The robot's dust box needs a lid that holds its fine filter and seals the clean side. Staff open it without tools and carry the full box, about 1 kg, by a handle on the lid.

Zero is the box's rim, at the middle of its plan. The rim is 94 mm wide and 130 mm long, with 10 mm corners. A catch 12 mm wide stands 2.3 mm out from the middle of each long side, with its hooking edge 4 mm below the rim. A foam seal lies on the rim and on a tray flush with it; it is 3 mm thick and should be squeezed to 2 mm.

The filter, 82 mm wide, 80 mm long and 38 mm high, stands on that seal, centred 19 mm ahead. Air leaves it upward and goes down a 32 mm pipe whose mouth is 41 mm behind and 3.5 mm up.

The handle is 4 mm wire. Its ends pivot 55 mm ahead and behind, 15 mm left and 55.5 mm up. Headroom there is 63 mm, but ribs over the rest of the handle come down to 59 mm. Tanks stand 52 mm to each side.

Latches, filter seats and handle eyes can all be part of one stiff cap, so I mould it in ABS with 2 mm side walls.

The roof's inside is 48 mm above the rim. That leaves 8 mm over the filter, through which the air crosses to the pipe. Ribs under the roof locate the filter and press it on the seal.

Each latch is a loop 28 mm wide on two legs, 1.8 mm thick, that snaps over the catch. It bends 0.8 mm over about 18 mm: 1.5 × 1.8 × 0.8 / 18² = 0.7 % strain, which ABS bears again and again. The latches stand 50.3 mm out and clear the tanks.

A skirt reaches 9 mm below the rim and guides the lid on. Two ears have 4.4 mm eyes for the wire and end 60.5 mm up; two small rests support it when it lies flat. The rests reach 45.5 mm out, but the roof is flat only to 43 mm. Started on its top, 50.5 mm above the rim, the outer 2.5 mm of each rest would hang over the roof's rounded edge, up to 1.2 mm clear of it, and lock the lid in its mould. So the rests start 49 mm above the rim, inside the roof.

The part in CadQuery (millimetres):

```python
"""Dust box lid. A rigid cap over the filter, which its ribs locate and press on the seal. Two latches hold it, and the box is carried by its bail.
Drawn where it stands in the robot: the brief's zero is at (0, -2, 298), -y is ahead and -x is left."""

import math
import cadquery as cq

R = 210
THIN = 2.5
DRAFT = 0.6
SHUT_OFF = 3.5
COVE, ROOT = THIN / 2, 0.7  # radii in the mouldings' inside corners, and at the roots of their ribs and bosses
LID_TOP = 364
TANK_TOP = 346
BOX_FRONT = -67
BOX_REAR = 63
BOX_HALF = 47
BOX_TOP = 298
FILTER_Y, FILTER_SIZE = -21, (82, 80, 38)  # above the dirt, behind a mesh; its 0.17 m2 of paper pass the air at 0.09 m/s
SIDES = (-1, 1)


def sin(degrees):
    return math.sin(math.radians(degrees))


def tan(degrees):
    return math.tan(math.radians(degrees))


def symmetric(half):
    """A whole outline from its right half."""
    return half + [(-u, v) for u, v in reversed(half)]


def prism(plan, a, b, draft, grow=0):
    """A rectangle (x, y, width, length, corner radius), moved outward by grow and swept from height a to b; with draft it narrows toward b."""
    x, y, w, l, r = plan
    sections = []
    for z, g in ((a, grow), (b, grow - abs(b - a) * tan(draft))):
        section = cq.Sketch().rect(w + 2 * g, l + 2 * g)
        if r:
            section = section.vertices().fillet(r + g).reset()
        sections.append(section.moved(cq.Location(cq.Vector(x, y, z))))
    return cq.Workplane("XY").placeSketch(*sections).loft(ruled=True)


def inside_corners(body, low=0):
    """The sharp hollow edges of a moulding whose middles lie above low."""
    solid = body.solids().val()
    found = []
    for edge in solid.Edges():
        middle = edge.positionAt(0.5)
        faces = edge.ancestors(solid, "Face").Faces()
        if middle.z <= low or len(faces) != 2:
            continue
        first, second = (face.normalAt(middle) for face in faces)
        if first.cross(second).Length > sin(50) and solid.isInside(middle + (first - second) * 0.05):
            found.append(edge)
    return found


def tub(plan, a, b, draft, grow, radius):
    """A drafted prism whose edges are rounded at its top, b."""
    return prism(plan, a, b, draft, grow).faces(">Z").edges().fillet(radius)


BAIL_X = 112
BAIL_Z = 353.5
BAIL_D = 4
BAIL_REACH = 57
EAR_Y = 55


def bail_eye(x, y, s):
    start = cq.Vector(x, y + s * (EAR_Y - 3), BAIL_Z)
    d = BAIL_D + 0.4
    return cq.Workplane(obj=cq.Solid.makeCone(d / 2, d / 2 + 100 * tan(DRAFT), 100, start, cq.Vector(0, s, 0)))


def bail_seats(body, x, y):
    """Ears and rests of the bail, on the lid's roof."""
    face = TANK_TOP + THIN
    ear = (
        cq.Workplane("XZ")
        .polyline([(x + u, z) for u, z in symmetric([(9, face), (4.5, BAIL_Z + 5)])])
        .close()
        .extrude(R, both=True)
        .faces(">Z")
        .edges("|Y")
        .fillet(4.5)
    )
    for s in SIDES:
        body = body.union(ear.intersect(prism((x, y + s * EAR_Y, 30, 3.8, 0), face, LID_TOP, 1)))
        body = body.union(prism((x + BAIL_REACH, y + s * 42, 7, 1.8, 0), TANK_TOP + 1, BAIL_Z - BAIL_D / 2, 1))  # from inside the roof, whose rounded edge it would else overhang
    for s in SIDES:
        body = body.cut(bail_eye(x, y, s))
    return body


BOX_WALL, BOX_Y, BOX_BAIL_X = 2, (BOX_FRONT + BOX_REAR) / 2, -15
BOX_PLAN = (0, BOX_Y, 2 * BOX_HALF, BOX_REAR - BOX_FRONT, 10)
COLLAR_LOW = BOX_TOP - 2 * BOX_WALL
SEAL_TOP = BOX_TOP + 2
SKIRT_LOW = BOX_TOP - 9
SKIRT_OFF = 2.3
LATCH_W = 28
LATCH_GAP = 1.5
LATCH_T = 1.8
LATCH_ROOT = SEAL_TOP + 12
CATCH_W = 12
SKIRT_LEAD = 0.85  # play round the collar at the skirt's mouth, which leads the lid on


def box_lid_room():
    return tub(BOX_PLAN, SEAL_TOP, TANK_TOP, 1, -BOX_WALL, COVE)


def latch_loops(section):
    """A long bar of the right side's section, on both sides, within a latch's outline: a loop on two legs."""
    top, lean, window = LATCH_ROOT + BOX_WALL, tan(SHUT_OFF), CATCH_W / 2 + 0.5
    half = [(LATCH_W / 2, SKIRT_LOW), (LATCH_W / 2 - (top - SKIRT_LOW) * lean, top), (window + (top - COLLAR_LOW) * lean, top), (window, COLLAR_LOW)]
    loop = cq.Workplane("YZ").polyline([(BOX_Y + y, z) for y, z in symmetric(half)]).close().extrude(R, both=True)
    return section.intersect(loop).mirror("YZ", union=True)


def latches():
    back = BOX_HALF + LATCH_GAP + LATCH_T
    return latch_loops(
        cq.Workplane("XZ")
        .polyline([(BOX_HALF - 1, SKIRT_LOW), (back, SKIRT_LOW), (back - 0.24, LATCH_ROOT + BOX_WALL), (BOX_HALF - 1, LATCH_ROOT + BOX_WALL)])
        .close()
        .extrude(R, both=True)
        .faces(">Z")
        .edges(">X")
        .fillet(2.5)
    )


def latch_gaps():
    face = BOX_HALF + LATCH_GAP
    return latch_loops(
        cq.Workplane("XZ")
        .polyline([(BOX_HALF - 1, SKIRT_LOW), (face, SKIRT_LOW), (face - 0.22, LATCH_ROOT), (BOX_HALF + 0.12, LATCH_ROOT), (BOX_HALF, SEAL_TOP), (BOX_HALF - 1, SEAL_TOP)])
        .close()
        .extrude(R, both=True)
        .faces(">Z")
        .edges("|Y")
        .fillet(0.5)
    )


top, (width, length, height), roof = TANK_TOP + THIN, FILTER_SIZE, TANK_TOP + 1
front, rear, seat = FILTER_Y - length / 2 - 0.3, FILTER_Y + length / 2 + 0.3, SEAL_TOP + height
bridge = [(BOX_FRONT, roof), (BOX_FRONT, seat - 16), (front - 1, seat - 16), (front, seat), (rear, seat), (rear + 1, seat - 16), (rear + 4, seat - 16), (rear + 9, roof)]

wall = tub(BOX_PLAN, SEAL_TOP, top, 1, 0, COVE + BOX_WALL)
lid = wall.union(prism(BOX_PLAN, SKIRT_LOW, SEAL_TOP + BOX_WALL, 1, SKIRT_OFF))
lid = lid.newObject(inside_corners(lid)).fillet(1)
lid = lid.cut(prism((0, BOX_Y, 2 * R, LATCH_W + 4, 0), SKIRT_LOW, LATCH_ROOT, -SHUT_OFF).cut(wall))  # frees the latches from the skirt
lid = lid.union(latches())
lid = lid.cut(box_lid_room()).cut(tub(BOX_PLAN, SKIRT_LOW, SEAL_TOP, SHUT_OFF, SKIRT_LEAD, ROOT)).cut(latch_gaps())

inside = tub(BOX_PLAN, SEAL_TOP, roof, 1, -1, 2)
bridges = cq.Workplane("YZ").polyline(bridge).close().extrude(R, both=True)
rib_end = width / 2 + 0.2
for s in SIDES:
    lid = lid.union(bridges.intersect(prism((s * 25, 0, 1.5, 2 * R, 0), roof, SEAL_TOP, 0.52)).intersect(inside))
    for y in (front + 16, rear - 6):
        rib = prism((s * (rib_end + BOX_HALF) / 2, y, BOX_HALF - rib_end, 1.5, 0), roof, seat - 16, 0.52)
        lid = lid.union(rib.intersect(inside))
lid = lid.newObject(inside_corners(lid, LATCH_ROOT + 3)).fillet(0.5)
lid = bail_seats(lid, BOX_BAIL_X, BOX_Y)

result = lid
```
